Eighty of these a year, sixteen to a craft, join the rolling hoops of a barrel cage to its end hubs. Take X along the shaft from the cage's middle, and radii from the shaft. The hoop, 2.4 mm thick, is centred at X = 104 mm; its slot has its floor at radius 158 mm and is open outward to 164 mm. The hub lies from X = 170.8 to 173.2 mm and has a slot with its floor at radius 74.5 mm. Both slots are 2.65 mm wide. A carbon strip, 6 x 1 mm on edge, comes from the middle to X = 102.5 mm at radii 158 to 164 mm, and is to be bonded flat to this piece's side. Propeller tips sweep a circle of 63.5 mm radius about X = 76.4, radius 76.4 mm. Landings push about 10 N inward at the hoop. Thread binds the joints.

With the thin hub acting as a hinge, the bending is greatest at the hoop: 10 x 68 = 680 N·mm. A rib of 2.4 mm polycarbonate, 6 mm deep, sees 680 / 14.4 = 47 MPa there, against about 62. Halving it to cross the hoop would leave 3 mm and 189 MPa, and it would break. So it passes at full depth, and two lugs, 1 mm high, straddle the hoop to keep it in place while the thread is wound.

Inboard, a straight tail runs to X = 89 mm and gives the strip 13.5 mm of overlap to bond. Outboard, the rib curves to the hub on a 103 mm radius and stays about 23 mm clear of the blades.

At the hub a step sits in the slot, flush with the outer face. A leg, 3.6 mm deep, continues down the inboard face to radius 62 mm, where thread can hold it. All this is one flat profile, but not one for the laser, which chars polycarbonate this thick and can set it alight. A router cuts it with a 2 mm cutter, and the step's inner corner is then filed square, so that it seats on the hub.

The part in CadQuery (millimetres):

```python
"""Rib."""

import cadquery as cq

CAGE_R = 165
SHEET = 2.4  # 3/32 inch
HOOP_X = 104
ROOT_R = 1.2  # round roots of the hoop's slots and the ribs' seats
HUB_X = 172
HUB_R = 77
HUB_SLOT_R = 74.5  # floor of the ribs' slots
RELIEF_DEPTH = 1
RIB_W, RIB_TAIL, RIB_END_R, RIB_SHOULDER, RIB_ARC_R = 6, 15, 62, 3, 103
RIB_R = CAGE_R - RELIEF_DEPTH
HALVING_R = RIB_R - RIB_W  # where hoop and rib meet: the rib keeps its whole depth, as it carries the rail's bending
LUG_H, LUG_REACH, LUG_RAMP, LUG_BLEND = 1, 4, 3, 4  # the rib's two lugs, between which the hoop sits


def make_rib():
    """X along the shaft, Y the radius. The outer edge runs out flush with the hub's outer face."""
    outer, inner, tail = HUB_X + SHEET / 2, HUB_X + SHEET / 2 - RIB_W, HOOP_X - RIB_TAIL
    shoulder, under = HOOP_X + RIB_SHOULDER, RIB_R - RIB_W
    rib = (
        cq.Workplane("XY")
        .moveTo(shoulder, RIB_R)
        .lineTo(tail, RIB_R)
        .lineTo(tail, under)
        .lineTo(shoulder - 1, under)
        .radiusArc((inner, HUB_R), RIB_ARC_R - RIB_W)
        .lineTo(inner, RIB_END_R)
        .lineTo(outer - SHEET, RIB_END_R)
        .lineTo(outer - SHEET, HUB_SLOT_R)
        .lineTo(outer, HUB_SLOT_R)
        .lineTo(outer, HUB_R)
        .radiusArc((shoulder, RIB_R), -RIB_ARC_R)
        .close()
        .extrude(SHEET)
    )
    rib = rib.edges(cq.selectors.NearestToPointSelector((inner, RIB_END_R, SHEET / 2))).fillet(2)
    rib = rib.edges("|Z and <X").fillet(1)
    lugs = (
        cq.Workplane("XY", origin=(HOOP_X, under, 0))
        .polyline([(-LUG_REACH - LUG_RAMP, 0), (-LUG_REACH, -LUG_H), (2 * LUG_REACH, -LUG_H), (2 * LUG_REACH, 0)])
        .close()
        .extrude(SHEET)
    )
    rib = (
        rib.union(lugs)
        .edges("|Z")
        .edges(
            cq.selectors.BoxSelector(
                (HOOP_X - 2 * LUG_REACH, under - 2 * LUG_H, 0),
                (HOOP_X + 2 * LUG_REACH, under + 2 * LUG_H, SHEET),
            )
        )
        .fillet(LUG_BLEND)
    )
    seat = (
        cq.Workplane("XY", origin=(HOOP_X, HALVING_R - ROOT_R, 0))
        .slot2D(SHEET + 2 * ROOT_R, 2 * ROOT_R)
        .extrude(SHEET)
    )
    return rib.cut(seat)


result = make_rib()
```
